We need the long side wall of a transport robot's frame. It joins the aluminium chassis plate to the top frame and carries a light band outside. Take the plate's top as zero height and the wall's middle as zero length.

- The top frame's underside is at 132 mm. Its M5 screws come down at ±170, 18 mm in from the wall's outer face.
- A 500 x 10 mm LED strip is stuck on at height 36. Its lead passes inside 12 mm beyond one end.
- The diffuser covers the wall up to 66 mm and is held by M3 screws at height 58, at -240, 0 and 240.
- Corner equipment leaves 578 mm of length.

Top loads bypass the wall, but a 200 N knock can push the top frame sideways. About 100 W of heat must get out from behind it. Dry hall; 800 a year.

The wall has to tie two plates together, hold the lights and let heat out. I make it from 3 mm 5052 aluminium, which welds to the chassis plate. It is laser-cut, bent once and powder-coated with the frame.

The top folds inward as a 30 mm flange at 132 mm. Two 6.4 mm holes in it take press-in M5 nuts, because 3 mm of aluminium is too thin for a good M5 thread. The small diffuser screws do thread straight into the sheet.

If one wall took the whole 200 N at the top, its foot would see 200 x 132 / (560 x 3² / 6) = 31 MPa, low enough beside a weld. The length is 560 mm, inside the 578 available.

Twelve upright slots of 36 x 8 mm lie between the diffuser and the bend and give 33 cm² of opening. A 12 mm hole at 262 takes the LED lead in a grommet.

The part in CadQuery (millimetres):

```python
"""Side wall."""

import cadquery as cq

BAND_SCREW_Z = 222
SIDE_BAND_SCREWS = (-240, 0, 240)
LED_Z = 200
SIDE_LED_L = 500
SHEET = 3
PLATE_Z = 152
PLATE_T = 12
PLATE_TOP = PLATE_Z + PLATE_T
RING_Z = 296
SIDE_WALL_L = 560
WALL_FLANGE = 30
WALL_NUT = 18
SIDE_WALL_NUTS = (-170, 170)
VENT_Z, VENT, VENT_PITCH = 258, (36, 8), 20
LEAD_HOLE = 12
LED_LEAD = 12
CLINCH_HOLE = 6.4


def bend_radius(t):
    return t if t < 3 else t + 1


def wall_blank(length, nuts, screws, led):
    """x runs along the wall, y is the height over the floor, z = 0 the outer face."""
    bend = bend_radius(SHEET) + SHEET
    return (
        cq.Workplane("YZ")
        .moveTo(PLATE_TOP, 0)
        .lineTo(RING_Z - bend, 0)
        .tangentArcPoint((RING_Z, -bend), relative=False)
        .lineTo(RING_Z, -WALL_FLANGE)
        .lineTo(RING_Z - SHEET, -WALL_FLANGE)
        .lineTo(RING_Z - SHEET, -bend)
        .tangentArcPoint((RING_Z - bend, -SHEET), relative=False)
        .lineTo(PLATE_TOP, -SHEET)
        .close()
        .extrude(length / 2, both=True)
        .copyWorkplane(cq.Workplane("XZ", origin=(0, RING_Z, 0)))
        .pushPoints([(u, -WALL_NUT) for u in nuts])
        .circle(CLINCH_HOLE / 2)
        .cutBlind(2 * SHEET)
        .copyWorkplane(cq.Workplane("XY"))
        .pushPoints([(u, BAND_SCREW_Z) for u in screws])
        .hole(3)
        .copyWorkplane(cq.Workplane("XY"))
        .pushPoints([(led / 2 + LED_LEAD, LED_Z)])
        .hole(LEAD_HOLE)
    )


blank = wall_blank(SIDE_WALL_L, SIDE_WALL_NUTS, SIDE_BAND_SCREWS, SIDE_LED_L)
wall = (
    blank.copyWorkplane(cq.Workplane("XY", origin=(0, VENT_Z, 0)))
    .rarray(VENT_PITCH, 1, 12, 1)
    .slot2D(*VENT, angle=90)
    .cutBlind(-SHEET)
)

result = wall
```
